Pushing and pulling between a servo crank and a tilting yoke, this part joins two PETG balls of 7.5 mm whose centres are 21 mm apart. The balls stand on necks of 3.6 mm (crank) and 3 mm (yoke) that point in opposite directions, square to the line between the centres. The yoke's neck is set 0.8 mm off its ball's centre (0.7 mm down and 0.4 mm inward in the rig). That is toward the crank at the 46° tilt below, which brings the neck toward the eye's outer end. It turns freely about those necks and must also tilt out of its plane, by 25° each way at the crank and by 46° one way and 22° the other at the yoke, where the arm is cut back to 6 mm from the ball's centre. The force along it is 14 N either way with the drive stalled and the crank level. It runs without lubricant and must come on and off by hand. Two go in each rig, 200 a year.

Hand fitting calls for an eye that opens, so each end is a ring with a 1.4 mm slit at its outer side. The seat is a 7.9 mm sphere through a 4 mm thickness, which leaves mouths of 6.8 mm. The 7.5 mm ball springs the ring open as it enters, and its own curve is the lead-in. If forced, the eye lets go again.

That spring decides the material. PA12 takes the strain without yielding and slides dry on PETG. It is sintered flat, and needs no supports in the seats.

The eye's size comes from the yoke: an 11 mm ring 4 mm thick has its corners 5.85 mm from the ball's centre, just inside the 6 mm available. The thin ring and wide mouth also leave the necks room to tilt: 32° each way at the crank, and 49° one way and 24° the other at the yoke. The yoke's figures need its neck's 0.8 mm offset; a centred neck would meet the mouth's edge at 37°.

The bar between the eyes is 4 x 4 mm. At 14 N it carries under 1 MPa, so stiffness and handling set its size.

The part in CadQuery (millimetres):

```python
"""Link. Origin: midway between the eyes, which lie on x. Each slit eye springs over its ball, whose curve is the lead-in, and lets go again if forced."""

import cadquery as cq

RUN_GAP = 0.2  # radial, in ball seats
JOINT_D = 7.5  # the four link balls
LINK_L = 21
LINK_T = 4
LINK_W = 4
EYE_D = 11
EYE_SLIT = 1.4

slits = (
    cq.Workplane("XY")
    .polarArray(LINK_L / 2 + EYE_D / 2, 0, 360, 2)
    .rect(EYE_D, EYE_SLIT)
    .extrude(LINK_T, both=True)
)
seats = (
    cq.Workplane("XY")
    .polarArray(LINK_L / 2, 0, 360, 2)
    .sphere(JOINT_D / 2 + RUN_GAP)
)

link = (
    cq.Workplane("XY")
    .rect(LINK_L, LINK_W)
    .extrude(LINK_T / 2, both=True)
    .polarArray(LINK_L / 2, 0, 360, 2)
    .circle(EYE_D / 2)
    .extrude(LINK_T / 2, both=True)
    .cut(slits)
    .cut(seats)
)

result = link
```
